Design the end that closes an evacuated quartz drum on its hot side, facing the wafers in a vacuum furnace. The datum is the drum's mouth, a plain ring 185 mm outside and 171 mm inside.

The cap joins this ring gas-tight and for good. During joining it is held by its outer face and centred by its outside. Inside, a soft insulating pad 150 mm across, up to 1 mm off centre, must bear on a flat face 8 mm beyond the mouth. Outwards there is 34 mm of room beyond the mouth, in a furnace bore of 190.5 mm.

The pressure is 1.2 bar outside against vacuum inside. The face sees 1,000 °C lasting and 1,100 °C for 30 minutes, and must shed nothing. The drum is also stored standing on it. Quantity: 200 a year.

The joint decides the material: fused quartz, like the drum, so that the two weld and expand as one. The cap is gathered and closed flat on the glass lathe from 185 mm tube with a 7 mm wall, then parted off.

Left at the tube's 7 mm, the flat face would have 0.44 × 0.12 × (85.5/7)² = 7.9 MPa in its middle, over the 6.8 that I allow. At 9 mm it has 4.8. With the 8 mm skirt that makes the cap 17 mm high.

Inside, a 7 mm radius joins face and skirt and ends 1 mm before the mouth, so the weld lies between plain, equal walls and not in the corner where the face bends most. It leaves a flat 157 mm across for the pad.

The outer rim is rounded to 8 mm. That keeps a 169 mm flat to hold and stand the drum by, and 9 mm of straight outside to centre on.

CAD program (OpenSCAD, mm):

```openscad
// Hot cap. Flat quartz end with a skirt of the shell's wall. The hot face is z = 0, the seam above.

$fn = 360;

BODY_D = 185;
RIM_R = 8;
WALL = 7;
HOT_FACE_T = 9;
CAP_L = 17;
CAVITY_D = BODY_D - 2 * WALL;

ARC_STEPS = 24;

// Points of a quarter arc or less, from angle a0 to a1
function arc(c, r, a0, a1) = [
    for (i = [0 : ARC_STEPS])
        let (a = a0 + (a1 - a0) * i / ARC_STEPS)
        c + r * [cos(a), sin(a)]
];

module cap() {
    rotate_extrude()
        polygon(concat(
            [[0, 0]],
            arc([BODY_D / 2 - RIM_R, RIM_R], RIM_R, -90, 0),
            [[BODY_D / 2, CAP_L], [CAVITY_D / 2, CAP_L]],
            arc([CAVITY_D / 2 - WALL, HOT_FACE_T + WALL], WALL, 0, -90),
            [[0, HOT_FACE_T]]
        ));
}

cap();
```
